- For the left front wheel of a small electric vehicle: the lower arm of the kingpin fork, which also takes the tie rod's push. 100 a year.
- Datum: where the kingpin's axis crosses the wheel's axis. Heights run along the kingpin.
- The kingpin is 19.97 mm thick here and passes through. The axle's boss, with its bush, ends 34 mm below the datum and rests its weight on this piece, up to 1.9 kN.
- An upright plate parallel to the wheel, 35 mm outboard of the datum, takes the weld. The kingpin's foot leans 10° toward it.
- The tie rod's ball is 122 mm ahead, 32 mm outboard and 20.25 mm below the datum. Its sleeve ends 14 mm below the ball's centre, and an M12 bolt goes down through it.
- Tie rod load: 4.7 kN across the vehicle, both ways.
- The wheel's barrel leaves a radius of 165 mm free about the wheel's axis.

The ball's sleeve ends 34.25 mm below the datum, almost level with the boss. One flat plate can therefore be both lug and arm, with no bend or second weld. It is laser-cut from 15 mm S355, with its top face 0.25 mm below the bush.

The tie rod bends the arm in its own plane, where it is deep. Near the lug it is about 38 mm wide: 4,700 × 102 / 3,610 = 133 MPa. The ball sits above the plate and adds some twist, which S355 still covers. The arm tapers to a 15 mm radius round the 12.3 mm bolt hole, and its tip stays about 144 mm from the wheel's axis.

The outboard edge of the lug is bevelled by 10° to lie on the upright, from 26.9 mm at the underside to 29.5 mm at the top. The 20 mm kingpin bore is finished after welding, to line up with the fork's other arm.

The model, in FreeCAD:

```python
"""Steering arm. The origin is on the kingpin's axis at the arm's underside, 49.25 mm below the datum.
z runs up along the kingpin, -x points ahead and -y outboard."""

import math

import FreeCAD as App
import Part
from FreeCAD import Vector

CLEAR = {3: 3.4, 4: 4.5, 5: 5.5, 6: 6.6, 8: 9, 12: 12.3}
FRONT_TRACK = 1300
UPRIGHT_Z = -50
KINGPIN_Y = 565
BEAM_END_HALF = 32
INCLINATION = 10
KINGPIN_Z = KINGPIN_Y - FRONT_TRACK / 2  # from the wheel's middle plane
KINGPIN_D = 20
LUG, LUG_R, LUG_GAP = 15, 22, BEAM_END_HALF + 2.25
LUG_OUT = LUG_GAP + LUG
STEER_ARM = 122
STEER_SPLAY = 32


def polar(radius, angle, centre=(0, 0)):
    return Vector(centre[0] + radius * math.cos(math.radians(angle)),
                  centre[1] + radius * math.sin(math.radians(angle)), 0)


def belt(*circles):
    """The outline that a belt takes round circles (x, y, r), listed counter-clockwise."""
    ways = [math.degrees(math.atan2(b[1] - a[1], b[0] - a[0]) - math.acos((a[2] - b[2]) / math.dist(a[:2], b[:2])))
            for a, b in zip(circles, circles[1:] + circles[:1])]
    edges = []
    for k, (x, y, r) in enumerate(circles):
        ahead, arc = circles[(k + 1) % len(circles)], (ways[k] - ways[k - 1]) % 360
        edges.append(Part.Arc(*[polar(r, ways[k] - arc * part, (x, y)) for part in (1, 0.5, 0)]).toShape())
        edges.append(Part.LineSegment(polar(r, ways[k], (x, y)), polar(ahead[2], ways[k], ahead)).toShape())
    return Part.Face(Part.Wire(edges))


def lug_reach(height):
    """From the kingpin to the upright, at a height along the kingpin."""
    return (UPRIGHT_Z - KINGPIN_Z + height * math.sin(math.radians(INCLINATION))) / math.cos(math.radians(INCLINATION))


under = -LUG_OUT
s = -1

# Lug, round at the kingpin and square towards the upright
end = s * lug_reach(under + LUG)
left, right = Vector(-LUG_R, 0, 0), Vector(LUG_R, 0, 0)
round_end = Part.Arc(right, Vector(0, -s * LUG_R, 0), left).toShape()
sides = Part.makePolygon([left, Vector(-LUG_R, end, 0), Vector(LUG_R, end, 0), right])
lug = Part.Face(Part.Wire([round_end] + sides.Edges)).extrude(Vector(0, 0, LUG))

# Slanted face against the upright
corners = [(s * lug_reach(under + z), z) for z in (-1, LUG + 1)] + [(s * lug_reach(under + LUG + 1), -1)]
points = [Vector(-LUG_R, y, z) for y, z in corners]
wedge = Part.Face(Part.makePolygon(points + points[:1])).extrude(Vector(2 * LUG_R, 0, 0))
lug = lug.cut(wedge)

# Arm
arm = belt((0, 0, LUG_R - 2), (-STEER_ARM, s * STEER_SPLAY, 15)).extrude(Vector(0, 0, LUG))
part = lug.fuse(arm).removeSplitter()

# Holes for the steering joint and the kingpin
part = part.cut(Part.makeCylinder(CLEAR[12] / 2, LUG + 2, Vector(-STEER_ARM, s * STEER_SPLAY, -1)))
part = part.cut(Part.makeCylinder(KINGPIN_D / 2, LUG + 2, Vector(0, 0, -1)))

result = part
Part.show(result)
```
